A welded box that carries a hanging robot is bolted to the end of a customer's boom; this is the plate between them. Heights count up from the robot's mounting face. The box has 8 mm sides, 356 mm apart outside, an 8 mm top whose outer face is at 304 mm, and a 22 mm bottom pad that is machined after welding. The boom's M16 bolts arrive from its inside at heights of 41 and 263 mm, 50 and 150 mm either side of the centre. Once welded, the box is closed to spanners. Two lifting straps lie along the plate's side edges, each with seven M6 screws 42 mm apart, the lowest at 35 mm. The joint sees 2.5 kN of weight, 2 kN m of tipping and 1 kN m about the vertical as the robot swings. Annual quantity: 1,500.

The bolts can't be held from inside the closed box, so the plate carries its own nuts: eight M16 weld nuts in 18.8 mm holes.

Tipping puts 2,000 / 0.222 / 4 = 2.25 kN on each bolt of a row; swinging adds at most 1,000 / 0.3 / 2 = 1.7 kN at the corners. The top row is 33 mm from the box's top plate, so a 100 mm strip of 12 mm plate sees 3,950 × 33 / 2,400 = 54 MPa. S235 is ample, laser cut flat.

The plate is 368 mm wide, 6 mm past each side of the box, and stands 8 mm above its top, which leaves ledges for fillet welds.  At the bottom it stops 4 mm short of the mounting face, out of the way when the pad is faced.

The 12 mm edge takes the M6 threads, 10 mm deep, with 3 mm of steel on either side. A 230 × 174 mm window with 30 mm corners saves 3.7 kg where no bolt or weld needs the metal.

The part in OpenSCAD (millimetres):

```openscad
// Boom flange. The origin is at the window's centre, 152 mm above the robot's mounting face; Y points down to that face, Z into the robot's box.

$fn = 96;

eps = 0.01;
DRILL_POINT = 140;
PITCH = 1;  // M6
WELD_NUT_HOLE = 18.8;  // DIN 929 weld nuts, M16
BOOM_HALF = 170;
BOOM_END = 12;
PAD_PROUD = 4;  // the pad stands clear of the other plates and their welds; it is faced, tapped and reamed after welding and stress relief
BOOM_DEEP = 304;
FLANGE_HALF = 184;
FLANGE_LIP = 8;
LUG_PITCH = 42;
LUG_SCREWS = [for (k = [0:6]) -35 - k * LUG_PITCH];
LUG_THREAD = 6;
LUG_THREAD_DEPTH = 10;
WINDOW_RADIUS = 30;

function drill_tip(d) = d / 2 / tan(DRILL_POINT / 2);

// A tapped hole that goes down from z = 0, with its core drilled deeper than the thread.
module tap(d, depth) {
    core = d - PITCH;
    core_end = depth + 3 * PITCH;
    rotate_extrude()
        polygon([
            [0, eps],
            [0, -core_end - drill_tip(core)],
            [core / 2, -core_end],
            [core / 2, -depth],
            [d / 2, -depth],
            [d / 2, eps]
        ]);
}

module outline() {
    difference() {
        translate([-FLANGE_HALF, -BOOM_DEEP / 2 - FLANGE_LIP])
            square([2 * FLANGE_HALF, BOOM_DEEP + FLANGE_LIP - PAD_PROUD]);
        offset(r = WINDOW_RADIUS)
            square([2 * BOOM_HALF - 110 - 2 * WINDOW_RADIUS, BOOM_DEEP - 130 - 2 * WINDOW_RADIUS], center = true);
    }
}

// the cell's bolts come from inside its boom
module flange_nuts() {
    for (x = [-150, -50, 50, 150], side = [-1, 1])
        translate([x, side * (BOOM_DEEP / 2 - 41), -eps])
            cylinder(d = WELD_NUT_HOLE, h = BOOM_END + 2 * eps);
}

module lug_threads() {
    for (side = [-1, 1], z = LUG_SCREWS)
        translate([side * FLANGE_HALF, z + BOOM_DEEP / 2, BOOM_END / 2])
            rotate([0, side * 90, 0])
                tap(LUG_THREAD, LUG_THREAD_DEPTH);
}

difference() {
    linear_extrude(BOOM_END)
        outline();
    flange_nuts();
    lug_threads();
}
```
